Design the end support of a small screw-driven slide, 20 a year. Its datum is the screw's axis and the face that the carriage meets at the end of its travel. Two 4 mm shafts at ±14.5 mm, held firmly at their other end, reach 9.5 mm behind that face and load this support with less than 15 N. The screw ends in a 4 mm journal, 4.5 mm behind the face; it turns at up to 600 rpm and brings no thrust. A microswitch 6.4 mm thick lies flat on top, with its two holes 9.5 mm apart and 10 mm behind the face, under a cover 15.5 mm above the axis. At the end of the travel a hexagonal striker on the carriage, 5.5 mm across flats, reaches about 2 mm past the face and presses the switch's button; its middle is 10 mm above the axis and 2.5 mm to the side, and the button's is 3.2 mm above the switch's underside. The mounting plate is 31.5 mm below the axis and has 3.4 mm holes at ±7 and 3.2 mm dowel holes at ±14, on a line 7 mm behind the face. A stalled carriage may hit the face with 85 N.

The forces are low, so this support is milled from acetal, which needs no finish. It measures 40 x 37.5 x 14 mm.

Holding the shafts firmly at both ends would force them out of parallel if the two supports differed slightly. Here they slide into 4.03 mm reamed bores, and the 3 mm dowels in the foot set the support's place along them. The dowels have 0.2 mm of play in the plate, so sideways the support follows the shafts. The bores are 10.5 mm deep, so the shaft ends stay 1 mm clear of the bottom. They are cut in one set-up with the screw's seat.

That seat is 5.5 mm across and 6 mm deep, for a plain flanged bush in which the journal floats endwise. The top stops 6 mm above the axis; with the switch on it that makes 12.4 mm, and the screw heads still clear the cover. The striker's corners pass 0.8 mm above the top, and it meets the button 9.2 mm above the axis. Two M2 threads hold the switch and two M3 threads the foot.

The model, in FreeCAD:

```python
"""Far block. Steadies the rods and the screw, and holds the home switch; z = 0 is the face that stops the carriage. From the screw's axis, x runs across, y up and z toward the carriage."""

import math
import FreeCAD as App
import Part
from FreeCAD import Vector

PY = Vector(0, 1, 0)
NY = Vector(0, -1, 0)
PITCH = {2: 0.4, 2.5: 0.45, 3: 0.5, 4: 0.7}
LEAD_IN = 0.3
FOOT_H = 3
BASE_T = 3.04
FLOOR_Z = FOOT_H + BASE_T
PUMP_Z = 37.5
STROKE = (-16, 22)  # the carriage's travel, 38 mm
ROD_D, ROD_LEN, ROD_X = 4, 100, 14.5
ROD_SLIP = ROD_D + 0.03
BUSH_D = 5.5
BUSH_LEN = 6
BUSH_T = 0.75
PUMP_W, PUMP_FOOT = 40, FLOOR_Z - PUMP_Z
FRONT_Y = 115
FRONT_T = 13
CARRIAGE_L = 38
CARRIAGE_FACE = FRONT_Y + BUSH_T + STROKE[1]
FAR_Y, FAR_T, FAR_TOP = CARRIAGE_FACE + CARRIAGE_L + BUSH_T - STROKE[0], 14, 6
BLOCK_SCREW_X, BLOCK_THREAD, DOWEL_X, DOWEL_D, DOWEL_LEN = 7, 9, 14, 3, 8
MOTOR_Y = FRONT_Y - FRONT_T
SWITCH_BACK = 10
SWITCH_PITCH = 9.5


def facing(at, z_dir):
    """A place with its z axis along z_dir."""
    return App.Placement(Vector(*at), App.Rotation(Vector(0, 0, 1), z_dir))


def turned(points):
    """A round piece from its half section (r, z)."""
    section = Part.makePolygon([Vector(r, 0, z) for r, z in points + points[:1]])
    return Part.Face(section).revolve(Vector(0, 0, 0), Vector(0, 0, 1), 360)


def bore_tool(d, depth, lead_in=0.0, point=True):
    """What a drill, reamer or cutter takes out, from z = 0 down."""
    tip = d / 2 / math.tan(math.radians(59)) if point else 0
    mouth = [(d / 2 + lead_in, 0), (d / 2, -lead_in)] if lead_in else [(d / 2, 0)]
    return turned([(0, 0), *mouth, (d / 2, -depth), (0, -depth - tip)])


def tapped_tool(d, depth):
    """A blind thread, drilled four pitches deeper."""
    core = d - PITCH[d]
    drilled = depth + 4 * PITCH[d]
    return turned([(0, 0), (d / 2, 0), (d / 2, -depth), (core / 2, -depth), (core / 2, -drilled), (0, -drilled - 0.3 * core)])


RODS = [(-ROD_X, 0), (ROD_X, 0)]
SWITCH_THREAD = 6.5
DOWEL_DEPTH = DOWEL_LEN - BASE_T + 1
ROD_DEPTH = ROD_LEN - (FAR_Y - MOTOR_Y) + 1
REAM_STOCK, REAM_SHORT = 0.2, 0.7
ROD_DRILL, BUSH_DRILL = ROD_D - REAM_STOCK, BUSH_D - REAM_STOCK


def block_foot(z):
    """Two threads and two dowel holes in an end block's foot."""
    thread, dowel = tapped_tool(3, BLOCK_THREAD), bore_tool(DOWEL_D, DOWEL_DEPTH)
    return [tool.transformed(facing((s * x, PUMP_FOOT, z), NY).toMatrix()) for s in (-1, 1) for x, tool in ((BLOCK_SCREW_X, thread), (DOWEL_X, dowel))]


SWITCH_HOLES = [(s * SWITCH_PITCH / 2, -SWITCH_BACK) for s in (-1, 1)]


def reamed_tool(d, drill, depth):
    """A blind reamed bore, drilled a little deeper."""
    return [bore_tool(d, depth, LEAD_IN, point=False), bore_tool(drill, depth + REAM_SHORT)]


bush, rod, thread = reamed_tool(BUSH_D, BUSH_DRILL, BUSH_LEN), reamed_tool(ROD_SLIP, ROD_DRILL, ROD_DEPTH), tapped_tool(2, SWITCH_THREAD)
block = Part.makeBox(PUMP_W, FAR_TOP - PUMP_FOOT, FAR_T, Vector(-PUMP_W / 2, PUMP_FOOT, -FAR_T))

tools = list(bush)
tools += [tool.translated(Vector(x, y, 0)) for x, y in RODS for tool in rod]
tools += [thread.transformed(facing((x, FAR_TOP, z), PY).toMatrix()) for x, z in SWITCH_HOLES]
tools += block_foot(-FAR_T / 2)
for tool in tools:
    block = block.cut(tool)

result = block
Part.show(result)
```
